The last gear in a spreader's drive sits on the vertical spinner shaft. Measure up from the apex, where the two gear axes cross at 90 degrees.

It mates 1:1 with a nylon mitre of 16 teeth, module 1.5, whose teeth start 7.5 mm from the apex. The shaft is 8 mm stainless rod and passes right through. It has a cross hole for a 2.5 x 16 mm spring pin at 16.5 mm. A fixed bush flange, 15 mm across, lies 19.8 mm up and takes the upward thrust. The housing round the gear is 28.4 mm in diameter.

Torque is 0.42 N m at about 630 rpm, in grease. Quantity: 20,000 a year.

The mate is nylon, so I use acetal, moulded: unlike plastics wear better in mesh. Sixteen teeth of module 1.5 follow from the 1:1 ratio. They start 7.5 mm from the apex and are trimmed to 25.6 mm outside diameter, which clears the housing by 1.4 mm all round. At a mean radius near 10 mm the tooth load is about 42 N, roughly 15 MPa at the root.

Behind the teeth a 16 mm hub rises to 19.5 mm. It matches the pin's length, gives the pin 4 mm of plastic on each side of the shaft, and leaves 0.3 mm under the bush flange. The bore is 8.04 mm at its tightest and opens toward both ends for draft.

The pin's hole lies across the mould's pull, so I drill it rather than pay for a slide. The mould feeds the gear at the toe of the teeth, away from the thrust face.

CAD program (CadQuery, mm):

```python
"""Mitre gear."""

from math import acos, cos, degrees, pi, radians, sin, tan
import cadquery as cq

MODULE = 1.5
MITRE_TEETH = 16
BACKLASH = 0.3
MITRE_TOE, MITRE_HEEL, MITRE_PIN, MITRE_TOP = 7.5, 13.4, 16.5, 19.5  # from the mitres' apex
MITRE_D = 25.6
MITRE_HUB_D = 16
SHAFT_D = 8
CROSS_PIN = 2.5


def polar(r, angle):
    return r * cos(radians(angle)), r * sin(radians(angle))


def post(d, z0, z1, draft=1):
    end = d / 2 - abs(z1 - z0) * tan(radians(draft))
    return (
        cq.Workplane("XZ")
        .polyline([(0, z0), (d / 2, z0), (end, z1), (0, z1)])
        .close()
        .revolve(360, (0, 0, 0), (0, 1, 0))
    )


def gear_outline(teeth, cone):
    """20 degree involute teeth with a gap on the x axis; a mitre's are those of its back cone, carried to its heel."""
    slant = cos(radians(cone))
    middle = MODULE * teeth / 2 / slant
    base, tip, root = middle * cos(radians(20)), middle + MODULE, middle - 1.25 * MODULE
    thick = pi * MODULE / 2 - BACKLASH / 2

    def involute(r):
        return tan(acos(base / r)) - acos(base / r)

    def half(r):
        flank = -involute(r) if r >= base else 0.2 / r
        return degrees(thick / (2 * middle) + involute(middle) + flank) / slant

    def at(r, a):
        return polar(MITRE_HEEL * r / (2 * middle - r), a)

    mid = (base + tip) / 2
    gear = cq.Workplane("XY", origin=(0, 0, MITRE_HEEL))
    for k in range(teeth):
        a = 360 / teeth * (k + 0.5)
        start = at(root, a - half(root))
        gear = gear.lineTo(*start) if k else gear.moveTo(*start)
        gear = (
            gear.lineTo(*at(base, a - half(base)))
            .threePointArc(at(mid, a - half(mid)), at(tip, a - half(tip)))
            .lineTo(*at(tip, a + half(tip)))
            .threePointArc(at(mid, a + half(mid)), at(base, a + half(base)))
            .lineTo(*at(root, a + half(root)))
        )
    return gear.close().val()


def mitre():
    heel = gear_outline(MITRE_TEETH, cone=45)
    toe = heel.scale(MITRE_TOE / MITRE_HEEL)  # towards the apex, at the origin
    teeth = cq.Workplane(obj=cq.Solid.makeLoft([toe, heel], True))
    return teeth.intersect(post(MITRE_D, MITRE_HEEL, MITRE_TOE))


gear = mitre().union(post(MITRE_HUB_D, MITRE_HEEL, MITRE_TOP))
for end in (MITRE_TOE, MITRE_TOP):
    gear = gear.cut(post(SHAFT_D + 0.04, MITRE_HEEL, end, -0.6))

cross_hole = (
    cq.Workplane("YZ", origin=(0, 0, MITRE_PIN))
    .circle(CROSS_PIN / 2)
    .extrude(MITRE_HUB_D / 2, both=True)
)

result = gear.cut(cross_hole)
```
